Inside a motor drive, a flat braking resistor can reach 150 C close to a plastic side wall. Your part keeps that heat off the wall. Datum: the top of the resistor's feet, at its centre.

The resistor is 140 mm long and 40 mm wide. Its body is 114 mm long and rises 10 mm above the feet. Each foot is 13 mm long and has an M4 screw; the screws are 128 mm apart. At one end two leads, 2.2 mm thick, leave the body 8.2 and 15.8 mm off the centre line, with two thin ones between them.

The plastic wall is 17.3 mm above the datum. The resistor stands in a duct 49 mm wide, and the fan's air, which flows along its length, should still reach it. There is no load beyond the part's own weight. One per drive, 4000 drives a year.

Sheet steel takes 150 C without trouble, and a bridge over the resistor needs only four bends. I use 0.6 mm galvanised DX51D, laser cut and folded on the brake, with the feet bent first.

The roof is 44 mm wide, 2 mm more than the resistor on each side, and stays inside the duct. It stands 3 mm above the body, so air runs between them, and its top is 3.7 mm from the plastic wall. That makes two air gaps with a metal sheet between.

The legs are only 12 mm wide. The nearest lead's edge is 7.1 mm off the centre line and a leg's edge 6 mm, so the leads pass beside it, and most of the duct stays open to the fan. The legs stand 1.5 mm from the body's ends. Their feet lie on the resistor's feet, with 4.5 mm holes 128 mm apart, so the same two screws hold both parts.

The model, in CadQuery:

```python
"""Heat shield. It stands on the resistor's feet, and keeps its heat from the shell."""

import cadquery as cq

CLEAR = {3: 3.4, 4: 4.5, 8: 9}
RESISTOR = (40, 140, 12)
RESISTOR_HOLES = 128
RESISTOR_FOOT = (13, 2)
SHIELD_T, SHIELD_W, SHIELD_LEG_W, SHIELD_GAP = 0.6, 44, 12, (1.5, 3)  # air at the resistor's ends and over it
SHIELD_HALF = RESISTOR[1] / 2 - RESISTOR_FOOT[0]
SHIELD_LEG, SHIELD_H = SHIELD_HALF + SHIELD_GAP[0] + SHIELD_T / 2, RESISTOR[2] - RESISTOR_FOOT[1] + SHIELD_GAP[1]  # to the middle of a leg's sheet, and to the roof's underside


def shield_outline(long, holes, height):
    """The shield seen from above, or its blank."""
    centered = (True, True, False)
    roof = cq.Workplane("XY").box(SHIELD_W, 2 * SHIELD_HALF, height, centered=centered).edges("|Z").fillet(3)
    legs = cq.Workplane("XY").box(SHIELD_LEG_W, long, height, centered=centered).edges("|Z").fillet(2)
    drills = cq.Workplane("XY").rarray(1, holes, 1, 2).circle(CLEAR[4] / 2).extrude(height)
    return roof.union(legs).cut(drills)


end = RESISTOR[1] / 2
inner, outer = SHIELD_LEG - SHIELD_T / 2, SHIELD_LEG + SHIELD_T / 2  # the two sides of a leg's sheet

shield = (
    cq.Workplane("YZ")
    .polyline([
        (-end, 0), (-inner, 0), (-inner, SHIELD_H), (inner, SHIELD_H), (inner, 0), (end, 0),
        (end, SHIELD_T), (outer, SHIELD_T), (outer, SHIELD_H + SHIELD_T),
        (-outer, SHIELD_H + SHIELD_T), (-outer, SHIELD_T), (-end, SHIELD_T),
    ])
    .close()
    .extrude(SHIELD_W, both=True)
)

# the bends, inside and outside
shield = shield.edges("|X exc (>Z or <Z)").filter(lambda e: abs(e.Center().y) < end - 1).fillet(SHIELD_T)
shield = shield.edges("|X and (>Z or <Z)").filter(lambda e: abs(e.Center().y) < end - 1).fillet(2 * SHIELD_T)

result = shield.intersect(shield_outline(RESISTOR[1], RESISTOR_HOLES, 2 * SHIELD_H))
```
